- Carries one driven wheel of a robotic mower, so that the gearbox behind it takes torque only.
- All distances run outward from the chassis socket's face, in mm.
- A steel plate, 50 square with 5 mm corners and 1.9 thick, lies on that face with the gearbox screwed to it. A 20 mm spigot centres the gearbox in the plate; its four M3 screw heads, 5.6 across and 2.4 high, stand on the plate's outer face on a 28 mm circle. The gearbox must end up in line with the wheel shaft.
- Screws of 4.2 mm pass through on a 38 square into the chassis. A 40 x 2 O-ring seals against the plate.
- Wheel shaft: 12 mm journal for two 6001 bearings (12 x 28 x 8), then a 16 mm land for a 16 x 30 x 7 lip seal. The land's shoulder at 37.7 and a circlip at 17.7 hold both bearings on the shaft.
- The wheel's hub starts at 47 and turns.
- Worst load: the mower's whole 65 N on one wheel, at 52.
- Wet grass and soil; 80,000 a year.

With the load at 52 mm, the outer bearing belongs as far out as the seal allows. The two sit at 17.7 and 29.7 mm, 12 mm between centres. The outer one carries 65 × 30.3/12 = 164 N and the inner one 99 N.

I mould the housing in glass-filled nylon and leave the seats unmachined. Each bearing enters from its own end and stops at a shoulder 4 mm wide between them, where the mould's two cores meet. The seats are 27.92 mm, nominally a light grip on the 28 mm rings, and the wall round them is about 4 mm. Moulding spread of about ±0.1 mm and the nylon's growth in the wet can use up that 0.08 mm, so I don't count on the grip. The wheel's load stands still on the outer rings, which may therefore sit slack, and the shaft's shoulder and circlip keep both bearings against the shoulder between them. The seal's seat has a lead-in, and the barrel ends at 45.5 mm, 1.5 mm short of the hub.

A pocket in the flange takes the steel plate with 0.04 mm of play a side at its bottom. That lines the gearbox up with the shaft only if the pocket comes out to size: the same ±0.1 mm could pinch the plate or leave it 0.09 mm a side. So the mould's steel must be trimmed there, to fit the plates, after the first shots. The O-ring's groove is 1.55 mm deep in a 4 mm web. Four ribs tie barrel to flange.

The model, in FreeCAD:

```python
"""Bearing housing."""

import math
import FreeCAD as App
import Part
from FreeCAD import Vector


def slope(degrees):
    return math.tan(math.radians(degrees))


def pairs(*spots):
    """Each place and its mirror image in x."""
    return [(side * x, *rest) for x, *rest in spots for side in (1, -1)]


GAP = 0.3  # between mouldings that meet or slide
FLANGE = 50
PLATE_T = 1.9
CORNERS = pairs((19, 19), (19, -19))
FLANGE_T = 4
GLAND_DEEP = 1.55
BEARING_Z = (17.7, 29.7)
SEAL_Z = 38.2
HUB_Z = 47
HEAVY = (3.35, 8.6, 4.8)
CLEAR = 2
AXIS = Vector(0, 0, 1)


def outline(z, grow):
    """The rounded square of the flange at height z, with its edges moved outward by grow."""
    c, r = FLANGE / 2 - 5, 5 + grow
    arcs = []
    for x, y, start in ((-c, -c, 180), (c, -c, 270), (c, c, 0), (-c, c, 90)):
        angles = [math.radians(start + turn) for turn in (0, 45, 90)]
        arcs.append(Part.Arc(*[Vector(x + r * math.cos(a), y + r * math.sin(a), z) for a in angles]))
    edges = []
    for arc, following in zip(arcs, arcs[1:] + arcs[:1]):
        edges.append(arc.toShape())
        edges.append(Part.LineSegment(arc.EndPoint, following.StartPoint).toShape())
    return Part.Wire(edges)


def stack(levels):
    """A solid through the flange outline at several (height, grow)."""
    return Part.makeLoft([outline(z, grow) for z, grow in levels], True, True)


def polygon(points):
    return Part.Face(Part.makePolygon(points + points[:1]))


def section(corners):
    """A half section (radius, height) revolved about z."""
    return polygon([Vector(r, 0, z) for r, z in corners]).revolve(Vector(0, 0, 0), AXIS, 360)


(inner, outer), face, end = BEARING_Z, PLATE_T + FLANGE_T, HUB_Z - 1.5
seat = 13.96  # nominally a light grip on the 28 mm ring of a 6001 bearing, which may also sit slack

flange = stack([(GAP, 2.1), (face, 2.1 - (face - GAP) * slope(1))])
# this pocket centres the plate, and so the gearbox
flange = flange.cut(stack([(GAP, 0.35), (GAP + 0.4, 0.06), (PLATE_T, 0.04)]))

hub = section([(0, face), (20.4, face), (18.3, inner - 2), (17.7, end), (0, end)])

# ribs, 2 thick at the root and narrowing upward
web = polygon([Vector(x, -1, z) for x, z in [(15, face), (24, face), (23.6, face + 3), (16, outer + 6)]])
web = web.extrude(Vector(0, 2, 0))
top = 1 - (end - face) * slope(0.6)
taper = polygon([Vector(0, y, z) for y, z in [(-1, face), (1, face), (top, end), (-top, end)]])
rib = web.common(taper.extrude(Vector(25, 0, 0)))
ribs = [rib.rotated(Vector(0, 0, 0), AXIS, a) for a in range(0, 360, 90)]

body = flange.multiFuse([hub] + ribs).removeSplitter()

mouth = [(17.4, PLATE_T), (17.2, face), (14.4, inner - 3), (14.3, inner)]
seats = [(seat, inner + 0.5), (seat, inner + 8), (12.6, inner + 8), (12.7, outer), (seat, outer), (seat, SEAL_Z - 0.7)]
seal = [(14.4, SEAL_Z), (14.81, SEAL_Z), (14.93, end - 0.5), (15.3, end)]
body = body.cut(section([(0, PLATE_T), *mouth, *seats, *seal, (0, end)]))
body = body.cut(section([(19.7, PLATE_T), (22.3, PLATE_T), (22.3, PLATE_T + GLAND_DEEP), (19.7, PLATE_T + GLAND_DEEP)]))

for x, y in CORNERS:
    r = HEAVY[CLEAR] / 2
    body = body.cut(Part.makeCone(r, r - FLANGE_T * slope(0.6), FLANGE_T, Vector(x, y, PLATE_T)))

result = body.removeSplitter()
Part.show(result)
```
